Background: a walking-pace survey cart measures distance by the turns of its wheel, so the tyre's rolling radius is part of the measurement.

Requirements:
- Rim: aluminium, 124 mm diameter, 48 mm wide, with 0.5 mm chamfers at both edges.
- Axle 75 mm above the road.
- The wheel runs centrally between two fork cheeks 55 mm apart.
- Load up to 180 N on one wheel, at 3 km/h.
- An encoder counts 2,000 pulses a turn. The tyre must not creep on the rim, and its radius must not depend on upkeep.
- Rough asphalt, grit, water, 0 to 45 °C.
- 60 a year, with up to 3,000 euros for tooling.

Creep on the rim would go straight into the distance reading, so the tyre is vulcanised onto the primed rim instead of being stretched over it. It is solid, because a pneumatic tyre changes radius with pressure. Natural rubber grips well and loses little energy in rolling.

The axle height sets the outside diameter at 150 mm, which leaves 13 mm of rubber over the rim. At 48 mm wide the tyre is flush with the rim and clears each cheek by 3.5 mm. Its edges are rounded to 5 mm, leaving a flat tread 38 mm wide. At both ends of the bore the rubber fills the rim's chamfers.

Moulding alone doesn't give a true tread. The tyre is moulded with 0.5 mm of stock, then turned on a mandrel through the wheel's own bore. The diameter it measures with is therefore cut about the axis it turns on.

The model, in CadQuery:

```python
"""Tyre. Vulcanised onto the primed rim, whose chamfers it fills."""

import cadquery as cq

LEAD_IN = 0.5
WHEEL_D = 150
WHEEL_W = 48
RIM_D = 124
TYRE_R = 5

rim = cq.Workplane("XY").cylinder(WHEEL_W, RIM_D / 2).edges("%CIRCLE").chamfer(LEAD_IN)

tyre = (
    cq.Workplane("XY")
    .cylinder(WHEEL_W, WHEEL_D / 2)
    .edges("%CIRCLE")
    .fillet(TYRE_R)
    .cut(rim)
)

result = tyre
```
